A tip ejector slides up and down beside a pipetting head on a miniature ball guide, and the guide's block has to be fixed to the head's 6.35 mm thick main plate. The block's mounting face (17 mm wide, 30.8 high) and the plate's edge lie in one plane: from the block's centre, its M2 threads, 2.5 mm deep, stand at ±6 across and ±6.5 in height, and the plate's edge runs from 14.15 to 20.5 mm behind, with M3 threads at 5.5 below and 9.5 above. The ejector pushes with 30 N, 27 mm off its load's centre, and that moment must pass from block to plate; the ejector has to come off the head for cleaning, and we make 25 a year.

Since both faces lie in one plane, a flat plate across them is enough, with no step to machine. It is 3.04 mm 6061, laser-cut to 31 x 24 mm and drilled.

The off-centre push makes 30 N x 27 mm = 0.81 N m, which twists the plate between block and edge: 810 / (0.31 x 24 x 3.04²) = 12 MPa. At the block it pulls two M2 screws with 31 N each, at 13 mm spacing; at the edge it pulls one M3 with 54 N, at 15 mm.

The M2 x 5 screws are countersunk and enter the block by 2 mm, so they can't bottom in its 2.5 mm threads. They stay in place for good.

The two M3 screws pass plain holes and have ordinary heads, because these are the ones undone for cleaning: the ejector, its rail, the block and this plate then come away together.

CAD program (CadQuery, mm):

```python
"""Ejector guide. Carries the ejector's guide block. It lies flat: x runs to the rear and y up, with the block's centre at x = 160, y = 181.5.
The block and the main plate's edge meet it at z = 0; the screws' heads are on the other face."""

import cadquery as cq

T3 = 3.04
T6 = 6.35
CLEAR = {2: 2.4, 2.5: 2.9, 3: 3.4, 4: 4.5, 6: 6.6}
SINK = 2.24  # ISO 10642 head, in diameters
SADDLE_H = 43.5
MGN7 = dict(rail_w=7, rail_h=4.8, pitch=15, sunk=2.3, w=17, length=30.8, h=8, gap=1.5, holes=(13, 12), m=2, depth=2.5)  # MGN7H
WEB_X = 224
TIP_X = 160
SLIDE_BACK = WEB_X - SADDLE_H
SLIDE_FACE = SLIDE_BACK - T6
E_BLOCK_Z = 181.5
EJECTOR_GUIDE, EJECTOR_GUIDE_SCREW_Z = (150.5, SLIDE_BACK + 1, 171, 195), (176, 191)

SLIDE_MIDDLE = SLIDE_FACE + T6 / 2
EJECTOR_GUIDE_SCREWS = [(SLIDE_MIDDLE, z) for z in EJECTOR_GUIDE_SCREW_Z]

x0, x1, y0, y1 = EJECTOR_GUIDE
block_length, block_width = MGN7["holes"]

guide = (
    cq.Workplane("XY", origin=(x0, y0, 0))
    .box(x1 - x0, y1 - y0, T3, centered=False)
    .edges("|Z")
    .fillet(1.5)
    .faces(">Z")
    .workplane(origin=(0, 0, T3))
    .pushPoints(EJECTOR_GUIDE_SCREWS)
    .hole(CLEAR[3])
    .faces(">Z")
    .workplane(origin=(TIP_X, E_BLOCK_Z, T3))
    .rarray(block_width, block_length, 2, 2)
    .cskHole(CLEAR[2], SINK * 2, 90)
)

result = guide
```
